A 258 kg counterweight runs up and down inside a column as a stack of steel slabs. Design the plate that closes the stack; the same plate should do for top and bottom, the lower one turned over.

Depths are from the column's axis to the rear, widths from its middle. Free space runs from depth -8 to 162. Guide bars have their inner faces at ±212, between depths 115 and 145. A cable guard takes the left side beyond 178, up to depth 93.

Two M20 tie rods pass at ±130, depth 45. Two M16 chain anchors screw in at ±121, depth 105.4, up to 38 deep. Guide shoes are held by M8 bolts at ±182, depths 118 and 142, with 13 mm of thread. One chain alone may have to lift everything, 3.1 kN. Mass is welcome here. 240 a year.

Since mass is useful, the plate can be thick and simple: S235, flame cut, 40 mm, about 17 kg. The thickness also lets the M16 threads run right through and take the anchors at their deepest. The M8 threads for the shoes are blind, 18 deep.

The outline is 410 wide and 155 deep, which leaves 7 mm to the guide bars and to the rear. Both front corners are notched, 35 wide and 100 deep. Only the left one has a cable guard to pass, but with both cut the plate can be turned over for the bottom.

Chain and tie rod are 61 mm apart, so even 3.1 kN bends the plate with less than 10 MPa. One compromise remains: the chains pull 24 mm behind the plate's centre of mass, so the shoes always carry a light side load.

The part in OpenSCAD (millimetres):

```openscad
// Weight end plate.

$fn = 96;
eps = 0.01;

COLUMN_W = 500;
WALL = 8;
INSIDE = COLUMN_W / 2 - WALL;
GUIDE_W = 30;
GUIDE_Y = 130;
CHAIN_X = 121;
CHAIN_PITCH = 25.4;
SPROCKET_TEETH = 26;
CHAIN_R = CHAIN_PITCH / 2 / sin(180 / SPROCKET_TEETH);
EYE_THREAD = 16;
WEIGHT_W = 410;
WEIGHT_DEPTH = 155;
END_PLATE_T = 40;
WEIGHT_NOTCH = [35, 100];  // passes the leads at the side wall
NOTCH_R = 10;
SLAB_HOLE_X = 130;
SLAB_HOLE_Y = 45;
SLAB_HOLE_D = 22;  // M20 clearance
SHOE_SCREW_X = 30;
SHOE_SCREW_Y = 12;
SHOE_X = INSIDE - GUIDE_W;
SHOE_TAP = 8;
SHOE_TAP_DRILL = 6.8;
SHOE_TAP_PITCH = 1.25;
SHOE_THREAD = 18;

// A hole down from the top face.
module drilled(d, depth) {
    translate([0, 0, END_PLATE_T - depth])
        cylinder(d = d, h = depth + eps);
}

module through_hole(d) {
    drilled(d, END_PLATE_T + eps);
}

// A blind hole is drilled three pitches deeper than its thread.
module tapped(size, drill, pitch, thread) {
    drilled(drill, thread + 3 * pitch);
    drilled(size, thread);
}

module weight_outline() {
    inner = WEIGHT_W / 2 - WEIGHT_NOTCH[0];
    outer = WEIGHT_W / 2;
    offset(r = -NOTCH_R) offset(delta = NOTCH_R)
        polygon([
            [inner, 0], [inner, WEIGHT_NOTCH[1]],
            [outer, WEIGHT_NOTCH[1]], [outer, WEIGHT_DEPTH],
            [-outer, WEIGHT_DEPTH], [-outer, WEIGHT_NOTCH[1]],
            [-inner, WEIGHT_NOTCH[1]], [-inner, 0]
        ]);
}

module end_plate_holes() {
    for (s = [-1, 1]) {
        translate([s * SLAB_HOLE_X, SLAB_HOLE_Y, 0])
            through_hole(SLAB_HOLE_D);
        for (y = [-SHOE_SCREW_Y, SHOE_SCREW_Y])
            translate([s * (SHOE_X - SHOE_SCREW_X), GUIDE_Y + y, 0])
                tapped(SHOE_TAP, SHOE_TAP_DRILL, SHOE_TAP_PITCH, SHOE_THREAD);
        translate([s * CHAIN_X, CHAIN_R, 0])
            through_hole(EYE_THREAD);
    }
}

difference() {
    linear_extrude(END_PLATE_T) weight_outline();
    end_plate_holes();
}
```
